A small camera tilts between two metal cheeks, with one of these pieces on each side. It must hold the angle by friction and end the travel. Datum: the tilt axis, where it meets the camera's side.

- The camera is 19 mm wide and high, with a flat back 6 mm behind the axis. Nothing else stands behind it at the sides.
- It tilts from level to 40° up, set by hand.
- The cheek's face is 2.2 mm outside the camera's. It has a through hole, 7 mm square with corners of 1.7 mm, centred on the axis and turned 20° up. The cheek is 5.3 mm thick.
- An M2 x 8 screw goes through the piece into the camera's side, where the thread is 4.5 mm deep. Its head, 2 mm high, must not stand out of the cheek.
- The camera weighs 8 g and sees 71 m/s².
- Flexible plastics can't be printed here.

Friction needs a soft face under pressure, so the piece is moulded in TPU. A flat pad of 18.5 x 16 mm fills the 2.2 mm between camera and cheek. The screw squeezes it against the camera's side.

The pad must not turn with the camera. A square key, 7.3 mm in a 7 mm hole, is pressed into the cheek. It is 2.5 mm long, so the screw's head sits on it and stays 0.8 mm inside the cheek. That leaves 3.3 mm of screw in the camera, short of the thread's end.

The stop is a wedge that reaches 3 mm inward behind the camera. The key is turned to the middle of the travel, so the wedge can be symmetrical: each flank leans 20°. Level, the camera's flat back lies on one flank; at 40° it lies on the other. The same piece therefore serves both sides, from one mould.

CAD program (build123d, mm):

```python
"""Camera insert. The camera's back meets one flank of the wedge when level, and the other at full tilt."""

import math
from build123d import *

M2_CLEAR = 2.2
SOFT_GRIP = 0.3
LEAD_IN = 0.3
CAMERA_BACK = 6
TILT_MAX = 40
INSERT_T, INSERT_H, INSERT_FRONT, INSERT_BACK = 2.2, 16, 8.5, 10
KEY_W, KEY_R, KEY_H = 7, 1.7, 2.5  # the insert's key is squeezed into the cheek
WEDGE_H, WEDGE_W = 3, 10  # the camera's tilt stop


def outline(corners):
    """A sketch through corners (x, y) or (x, y, radius)."""
    if sum(a[0] * b[1] - b[0] * a[1] for a, b in zip(corners, corners[1:] + corners[:1])) < 0:
        corners = corners[::-1]
    with BuildSketch() as shape:
        Polygon(*[c[:2] for c in corners], align=None)
        for radius in {c[2] for c in corners if len(c) > 2 and c[2]}:
            spots = [c[:2] for c in corners if len(c) > 2 and c[2] == radius]
            fillet([v for v in shape.vertices() if any(math.dist((v.X, v.Y), s) < 1e-4 for s in spots)], radius)
    return shape.sketch


def across_y(corners):
    return [(c[0], -c[1], *c[2:]) for c in corners]


def both_ends(corners):
    return corners + across_y([c for c in corners[::-1] if c[1]])


slope = math.radians(TILT_MAX / 2)
apex = CAMERA_BACK / math.cos(slope)
with BuildPart() as insert:
    extrude(outline(both_ends([(-INSERT_FRONT, INSERT_H / 2, 3), (INSERT_BACK, INSERT_H / 2, 3)])), INSERT_T)
    with BuildSketch(Plane.XY.offset(INSERT_T)):
        RectangleRounded(KEY_W + SOFT_GRIP, KEY_W + SOFT_GRIP, KEY_R + SOFT_GRIP / 2)
    extrude(amount=KEY_H)
    chamfer(insert.edges().group_by(Axis.Z)[-1], LEAD_IN)
    extrude(outline(both_ends([(apex, 0), (apex + WEDGE_W / 2 * math.tan(slope), WEDGE_W / 2), (INSERT_BACK, WEDGE_W / 2)])), -WEDGE_H)
    Hole(M2_CLEAR / 2)

result = insert.part
```
